A hose drum's shaft runs in two bearings, and this upright carries one of them. Its lower end is the datum, welded to a foot plate 25 mm wide; a cap plate of the same width is welded on at 790 mm. The bearing block bolts to one side with two M10 bolts at 338 and 443 mm, its shaft 49 mm from the upright's middle. A diagonal brace meets the upright at 205 mm, on the same side as the bearing. The drum puts 380 N downward on the bearing. If the trolley is driven past the hose's end, 300 N also pulls it level, away from the brace. Wet, with crop chemicals. One per trolley, 100 a year.

The plates are 25 mm wide, so a 25 mm square tube matches them and gives the bearing block a flat seat. I saw it from S235 with a 3 mm wall.

For the worst case I ignore the cap plate's help. The level pull bends the tube at the brace by 300 × 0.185 = 55 N m, which is 55 N m / 1,560 mm³ = 35 MPa. The weight, 49 mm off the tube's middle, bends it the other way.

M10 bolts pulled tight would crush a hollow tube. The two bolt holes are therefore 14.3 mm through both walls, to take welded sleeves that carry the clamping force. A 4 mm hole halfway up one wall lets hot air out while the ends are welded shut. The strut is powder coated after welding.

CAD program (OpenSCAD, mm):

```openscad
/* Strut, upright along z. The origin is halfway up, 395 mm above the lower end;
   the bearing block sits on the -y side, over the vent. */

$fn = 96;

T3 = 3.04;
T5 = 4.76;
T6 = 6.35;
T8 = 7.94;
DRILL_14 = 14.29;
FRAME_TOP = 232;
DECK_TOP = FRAME_TOP + T3;
VENT_D = 4;  // lets the air out of a tube that is welded shut
PITCH = 9.525;
PINION_N = 15;
REEL_N = 34;
REEL_LINKS = 120;

function pitch_radius(teeth) = PITCH / 2 / sin(180 / teeth);

// Distance from wheel to pinion, refined step by step from a first guess.
function chain_centres(teeth, links, centres, steps = 20) =
    steps == 0 ? centres :
    let (
        slant = asin((pitch_radius(teeth) - pitch_radius(PINION_N)) / centres),
        run = (links - teeth * (0.5 + slant / 180) - PINION_N * (0.5 - slant / 180)) / 2
    )
    chain_centres(teeth, links, run * PITCH / cos(slant), steps - 1);

REEL_CENTRES = chain_centres(REEL_N, REEL_LINKS, REEL_LINKS * PITCH / 2);
REEL_Z = 655;
BASE = 25;
BASE_WALL = 3;
BASE_TOP = DECK_TOP + BASE;
BLOCK_BOLTS = 105;
COUNTER_Z = REEL_Z + REEL_CENTRES;
REEL_BOX_BELOW = 40;  // size 30, 20:1
HEAD_TOP = COUNTER_Z - REEL_BOX_BELOW;
HEAD_BOTTOM = HEAD_TOP - T6;
STRUT_Z0 = BASE_TOP + T5;
STRUT_Z1 = HEAD_BOTTOM - T8;

module rounded_rectangle(w, h, r) {
    offset(r = r)
        square([w - 2 * r, h - 2 * r], center = true);
}

module hollow_section(w, h, wall) {
    difference() {
        rounded_rectangle(w, h, 1.5 * wall);
        rounded_rectangle(w - 2 * wall, h - 2 * wall, 0.5 * wall);
    }
}

// A length of hollow section along z, drilled along y at [x, z].
module cut_tube(w, h, wall, length, holes = [], d = 0) {
    difference() {
        linear_extrude(height = length, center = true)
            hollow_section(w, h, wall);
        for (p = holes)
            translate([p[0], 0, p[1]])
                rotate([90, 0, 0])
                    cylinder(d = d, h = 2 * h, center = true);
    }
}

STRUT_HOLES = [for (s = [-1, 1]) [0, REEL_Z + s * BLOCK_BOLTS / 2 - (STRUT_Z0 + STRUT_Z1) / 2]];

difference() {
    cut_tube(BASE, BASE, BASE_WALL, STRUT_Z1 - STRUT_Z0, STRUT_HOLES, DRILL_14);
    rotate([90, 0, 0])
        cylinder(d = VENT_D, h = BASE);
}
```
